When the user pulls the knob of this valve handle, a latch pin at the other end of the lever must follow. Your part links the two through the lever's 5.5 mm bore.

Take the latch pin's rear face as zero. The face inside the knob's insert that the link meets is 128.2 mm away. Both faces have a central M4 thread, 7.2 mm deep. For the first 14 mm the link also passes through a spring of 5.5 mm inner diameter.

It moves 4 mm at each use against up to 28 N. A hard tug on the knob can reach 150 N once the pin is on its stop. It may get damp, and as warm as 93 °C. Quantity: 2,000 a year.

The load is small and the room is a 5.5 mm bore, so 5 mm bright 304 bar fits as bought, with 0.25 mm clear each side. Only its ends need turning.

The shoulders are 128.2 mm apart and tighten against the pin and the insert, so the length doesn't depend on how far the threads go in. Each stud is M4 and 6 mm long, which stays 1.2 short of the end of its 7.2 mm thread. A 1.5 mm relief behind the thread lets the shoulder seat flat.

That relief is the weakest place, 2.88 mm across: 150 N / 6.5 mm² = 23 MPa. Both ends are the same, so the same cuts make each and the rod can't be fitted the wrong way round.

The model, in build123d:

```python
"""Pull rod, along Z with its middle at the origin; the latch pin's rear face is at z = ROD_LEN / 2."""

from math import sqrt
from build123d import *

EDGE = 0.4  # broken edges
FIT = 0.1  # clearance, taken off the shaft
HUB_D = 26
INSERT_Z = 13
GUIDE_DEPTH = 15
LEVER_D, KNOB_REACH = 10, 121
PIN_D, PIN_LEN = LEVER_D - FIT / 2, 7
ROD_D, STUD_D, STUD_PITCH, STUD_LEN = 5, 4, 0.7, 6  # pull rod; both studs are set with thread locker
RELIEF = 1.5
PIN_X = sqrt((HUB_D / 2) ** 2 - (PIN_D / 2 - EDGE) ** 2) - PIN_LEN  # from the axis that the lever turns about to the latched pin's rear face
ROD_LEN = PIN_X + KNOB_REACH - INSERT_Z + GUIDE_DEPTH


def stud():
    """Half section (r, z) of a stud from its shoulder up: relief, thread and lead chamfer."""
    lead = 0.8 * STUD_PITCH
    root = STUD_D / 2 - lead
    return [(root, 0), (root, RELIEF), (STUD_D / 2, RELIEF), (STUD_D / 2, STUD_LEN - lead), (root, STUD_LEN), (0, STUD_LEN)]


with BuildPart() as rod:
    with BuildSketch(Plane.XZ):
        Polygon((0, 0), (ROD_D / 2, 0), (ROD_D / 2, ROD_LEN / 2), *[(r, z + ROD_LEN / 2) for r, z in stud()], align=None)
    revolve(axis=Axis.Z)
    mirror(about=Plane.XY)

result = rod.part
```
